We need the lower flange of a steered axle beam, 80 a year. Take the beam's middle as datum, x along it and y across it.

Two upright webs, 6.35 thick, stand on the plate at y = ±26 and end at x = ±268. Kingpin bosses of 56 diameter pass through at x = ±300. The steering ram sits on the same upper face, centred on y = -130. Its two feet cover x = 95 to 143 on each side and y = -159 to -101. They have M10 threads at x = ±119, y = -148 and -112, bolted from below. At full lock the ram rod's pins come in to x = ±156 at y = -130 and hang below the feet.

One wheel can take 20 kN, 485 from the middle, so the beam sees 9.7 kN m. A matching upper flange lies 79.5 away, centre to centre. On the front axle, a 63.5 square tube is also welded underneath, across the beam at x = -205. The ram pushes 18.5 kN along x. Mud and water reach everything.

The plate does two jobs, beam flange and ram shelf, so I cut both in one piece and save a welded bracket. It is laser-cut S355, 9.53 thick, and painted with the beam.

The flange is a 78 wide strip with round ends about the bosses. At the middle it carries 9.7 kN m / 79.5 mm = 122 kN, which over 78 × 9.53 is 164 MPa. The boss holes are 56.3, enough to slip the bosses in for welding.

The shelf reaches y = -165, just past the ram's feet. Its sides taper, so at y = -130 it ends at x = 145 and the rod's pins pass 11 clear. Four 11 holes take the M10 bolts, each with 4.6 kN of the ram's thrust. A 170 × 46 window between beam and ram removes 0.6 kg. It starts at y = -50, outside the flange strip, so the beam loses nothing.

The shelf's sides meet the flange strip in inside corners at x = ±159, y = -39. The wheels put this flange in tension: 20 kN × 326 mm / 79.5 mm = 82 kN there, or 110 MPa before the corner raises it, and a fatigue crack can start from a sharp notch. So I give both corners a radius of 20. It runs out into the shelf's sides at y = -56, well short of the rod's pins.

CAD program (build123d, mm):

```python
"""Axle bottom plate. Its shelf carries the steering ram."""

import math
from build123d import *

def four(a, b):
    """Corners of a rectangle about the origin."""
    return [(i * a / 2, j * b / 2) for i in SIDES for j in SIDES]


HEAVY = 9.53
CLEAR = {2.5: 2.9, 3: 3.4, 4: 4.5, 5: 5.5, 6: 6.6, 8: 9, 10: 11, 12: 13.5, 14: 16, 16: 17.5}
Z = Vector(0, 0, 1)
SIDES = (-1, 1)
UP = (Align.CENTER, Align.CENTER, Align.MIN)
KINGPIN_X = 300
BOSS_D = 56
STEER_STROKE = 170
STEER_RAM_Y = -130
STEER_PISTON, STEER_GLAND = 20, 48
STEER_BARREL_HALF = (STEER_STROKE + STEER_PISTON) / 2 + STEER_GLAND
STEER_FEET = [(x, STEER_RAM_Y + y) for x, y in four(2 * STEER_BARREL_HALF - STEER_GLAND, 36)]


def at(point, z=Z, x=None):
    """The place whose origin, Z and X are given."""
    return Plane(Vector(point), x_dir=x, z_dir=z).location


def outline(*corners, on=Plane.XY):
    """A sketch of a polygon; a corner (x, y, r) is rounded."""
    with BuildSketch(on) as sketch:
        Polygon(*[c[:2] for c in corners], align=None)
        for x, y, r in (c for c in corners if len(c) == 3):
            fillet(sketch.vertices().sort_by_distance((x, y, 0))[0], r)
    return sketch.sketch


def oblong(x0, x1, y0, y1, r=0, on=Plane.XY):
    """A sketch of a rectangle from its edges."""
    return outline(*[(x, y, r) if r else (x, y) for x, y in ((x0, y0), (x1, y0), (x1, y1), (x0, y1))], on=on)


def strands(wheels):
    """The straight runs of a string drawn anticlockwise round circles (x, y, r); a negative r is passed on its other side."""
    runs = []
    for (xa, ya, ra), (xb, yb, rb) in zip(wheels, [*wheels[1:], wheels[0]]):
        angle = math.atan2(yb - ya, xb - xa) - math.acos((ra - rb) / math.hypot(xb - xa, yb - ya))
        out = Vector(math.cos(angle), math.sin(angle))
        runs.append((Vector(xa, ya) + out * ra, Vector(xb, yb) + out * rb))
    return runs


def lobes(*wheels, grow=0, on=Plane.XY):
    """A sketch of all that such a string encloses."""
    runs = strands([(x, y, r + grow) for x, y, r in wheels])
    with BuildSketch(on) as sketch:
        with BuildLine():
            for (start, end), (onward, _) in zip(runs, [*runs[1:], runs[0]]):
                Line(start, end)
                if (onward - end).length > 1e-6:
                    TangentArc(end, onward, tangent=(end - start).normalized())
        make_face()
    return sketch.sketch


def block(x0, x1, y0, y1, z0, z1, r=0, mode=Mode.ADD):
    """A box from its faces, with its upright edges rounded."""
    extrude(oblong(x0, x1, y0, y1, r, on=Plane.XY.offset(z0)), z1 - z0, mode=mode)


def boss(diameter, length, *points, along=Z, mode=Mode.ADD):
    """Cylinders that start at the points."""
    with Locations(*[at(p, along) for p in points or [(0, 0, 0)]]):
        Cylinder(diameter / 2, length, align=UP, mode=mode)


def holes(diameter, depth, *points, along=Z):
    boss(diameter, depth, *points, along=along, mode=Mode.SUBTRACT)


def beam_flange():
    extrude(lobes((-KINGPIN_X, 0, 39), (KINGPIN_X, 0, 39)), HEAVY)
    holes(BOSS_D + 0.3, HEAVY, (-KINGPIN_X, 0), (KINGPIN_X, 0))


end = STEER_BARREL_HALF - 3
with BuildPart() as plate:
    beam_flange()
    extrude(outline((-end - 20, -30), (-end, STEER_RAM_Y - 35, 12), (end, STEER_RAM_Y - 35, 12), (end + 20, -30)), HEAVY)
    # The shelf's inside corners lie on the edge of the beam's tension flange
    fillet([plate.edges().filter_by(Axis.Z).sort_by_distance((side * (end + 20), -39, 0))[0] for side in SIDES], 20)
    block(-85, 85, -96, -50, 0, HEAVY, r=10, mode=Mode.SUBTRACT)
    holes(CLEAR[10], HEAVY, *STEER_FEET)

result = plate.part
```
